- Middle body of a 60 mm square servo motor: holds the stator, sheds its heat and joins both ends. 100,000 a year; IP65.
- Datum: front end face; rear end face at 84.4 mm.
- Stator: steel ring 56.1 mm across, from 15.1 to 65.1. It must stay gripped at 100 °C under 3.82 N m. A 2 mm pin at 63.9, top centre, sets its angle.
- End spigots, each 4.5 long with an O-ring: 55.97 mm in front, 53.97 at the rear.
- M3 screws, four each, at quarter turns: both ends from (17, 27), entering 6 mm; rear also from (-16, 26), entering 8.
- Top: a plug 4 long and 9.6 wide passes at 74.2, x = -0.8. Outlet screws M2.5 at 71.6, 8.6 either side. Earth screw M3 at 77.25, x = 6.9; its lug, 5.5 across, earths the motor.
- Black anodised outside; bare metal at both end joints and under the earth lug.
- M5 screws with 8.5 mm heads pass its corners on a 70 mm circle.

The section can stay the same from end to end, so I extrude it in 6063-T6, saw it and machine only bores, ends and holes. Draft on a casting would eat the thin wall: a 56 mm bore in a 60 mm square leaves 2 mm at mid-side.

The stator is 0.1 mm larger than the bore. Heated to 180 °C, the bore grows 0.21 mm and the stator drops in. At 100 °C aluminium has outgrown steel by about 0.05 mm, so half the grip remains. The bore narrows to 54 mm at 65.1, which gives the stator a shoulder and the rear spigot its seat.

Each side stays 40 mm wide. The channels between them go down to R30 and leave the M5 heads 0.5 mm at the sides. The material beside the channels takes the M3 threads, 9.5 deep, blind and outside the bores. The plug's window is 5 x 10.6, 0.5 mm clear on each side.

The profile is anodised before it is sawn, so bores and ends come out bare. The coat insulates, so a patch 6 mm across round the earth screw's hole must be milled bare as well; the program doesn't draw it.

CAD program (CadQuery, mm):

```python
"""Housing. z runs back from its front end face, and y is up.

Names that end in _AT, and the first value of WINDOW_PLACE, count from the motor's mounting face, 8.4 ahead of that end face.
"""

from math import hypot, radians, tan
import cadquery as cq

FRAME = 60
FLAT = 40  # width of a side between two channels
RIB_R = 3
ROOT_R = 1.5
TIE = (17, 27)  # screws of flange and bracket, in a pinwheel
COVER_TIE = (-16, 26)  # screws of the encoder cover, in the other pinwheel
LEAD_IN = 0.4
PITCH = {2: 0.4, 2.5: 0.45, 3: 0.5, 4: 0.7}
TAP_LEAD = 3  # pitches that a blind hole is drilled past its thread
HOUSING_AT = 8.4
BRACKET_AT = 92.8
HOUSING_L = BRACKET_AT - HOUSING_AT
REAR_BORE = 54
TIE_THREAD = 9.5
WINDOW = (5, 10.6)  # for the winding's plug
WINDOW_R = 1.25
STATOR_PIN = (2, 3)  # ISO 2338; turns the stator so that its socket lies under the window
STATOR_PIN_AT = 72.3
POWER_AT = 80
POWER_SCREW_Y = 8.6
EARTH = (5.65, 6.9)  # the earth screw in the housing's top, from the outlet's middle
STACK = 50
STACK_AT = 23.5
STATOR_D = 56
BOBBIN_END = 5  # its outer cheek beyond the stack; the connection board lies on it
BOARD_T = 1.6
RING_BOARD_AT = STACK_AT + STACK + BOBBIN_END
PAD_AT = RING_BOARD_AT + BOARD_T
WINDING_SOCKET = (11.4, 7.3, 5)
WINDING_PLACE = (-0.8, 22.15)  # the socket's middle on the board
WINDOW_PLACE = (PAD_AT + WINDING_SOCKET[2] / 2, WINDING_PLACE[0])


def slope(degrees):
    return tan(radians(degrees))


def pinwheel(place):
    x, y = place
    return [(x, y), (-y, x), (-x, -y), (y, -x)]


def tap_drill(size, thread, lead=TAP_LEAD):
    """Diameter and depth of the hole for a thread of that size and depth."""
    return size - PITCH[size], thread + lead * PITCH[size]


def turned(points):
    """A round piece, from the (radius, z) points of half its section."""
    return cq.Workplane("XZ").polyline(points).close().revolve(360, (0, 0, 0), (0, 1, 0))


def tapped_hole(size, thread, lead=TAP_LEAD):
    """A blind tapped hole, from z = 0 downward."""
    drill, depth = tap_drill(size, thread, lead)
    return turned([(0, 0), (size / 2, 0), (size / 2, -thread), (drill / 2, -thread), (drill / 2, -depth), (0, -depth - drill / 2 * slope(20))])


def body(length):
    """A length of the section that housing, bracket and cover share."""
    half, flat = FRAME / 2, FLAT / 2
    root = (half**2 - flat**2) ** 0.5
    middle = half / 2**0.5
    outline = cq.Workplane("XY").moveTo(flat, root)
    ends = zip(pinwheel((flat, half)), pinwheel((-flat, half)), pinwheel((-flat, root)), pinwheel((-middle, middle)), pinwheel((-root, flat)))
    for *side, arc_middle, next_root in ends:
        for point in side:
            outline = outline.lineTo(*point)
        outline = outline.threePointArc(arc_middle, next_root)
    return (
        outline.close()
        .extrude(length)
        .edges("|Z")
        .filter(lambda e: hypot(e.Center().x, e.Center().y) > half + 1)
        .fillet(RIB_R)
        .edges("|Z")
        .filter(lambda e: hypot(e.Center().x, e.Center().y) < half + 0.01)
        .fillet(ROOT_R)
    )


def housing_bore():
    """Inside of the housing: the stator's seat with its shoulder, then the seat of the bracket."""
    front, rear, shoulder = STATOR_D / 2, REAR_BORE / 2, STACK_AT + STACK - HOUSING_AT
    return [(front + LEAD_IN, 0), (front, LEAD_IN / slope(30)), (front, shoulder), (rear, shoulder), (rear, HOUSING_L - LEAD_IN / slope(30)), (rear + LEAD_IN, HOUSING_L)]


housing = body(HOUSING_L).cut(turned([(0, 0), *housing_bore(), (0, HOUSING_L)]))

tie_hole = tapped_hole(3, TIE_THREAD)
for x, y in pinwheel(TIE):
    housing = housing.cut(tie_hole.rotate((0, 0, 0), (1, 0, 0), 180).translate((x, y, 0)))
for x, y in pinwheel(TIE) + pinwheel(COVER_TIE):
    housing = housing.cut(tie_hole.translate((x, y, HOUSING_L)))

# under the power outlet
power_z = POWER_AT - HOUSING_AT
openings = (
    cq.Sketch()
    .push([(WINDOW_PLACE[0] - HOUSING_AT, WINDOW_PLACE[1])])
    .rect(*WINDOW)
    .reset()
    .vertices()
    .fillet(WINDOW_R)
    .reset()
    .push([(STATOR_PIN_AT - HOUSING_AT, 0)])
    .circle(STATOR_PIN[0] / 2)
    .reset()
    .push([(power_z, -POWER_SCREW_Y), (power_z, POWER_SCREW_Y)])
    .circle(2.5 / 2)
    .reset()
    .push([(power_z + EARTH[0], EARTH[1])])
    .circle(3 / 2)
    .reset()
)
housing = housing.cut(cq.Workplane("ZX", origin=(0, FRAME / 2, 0)).placeSketch(openings).extrude(-FRAME / 4))

result = housing
```
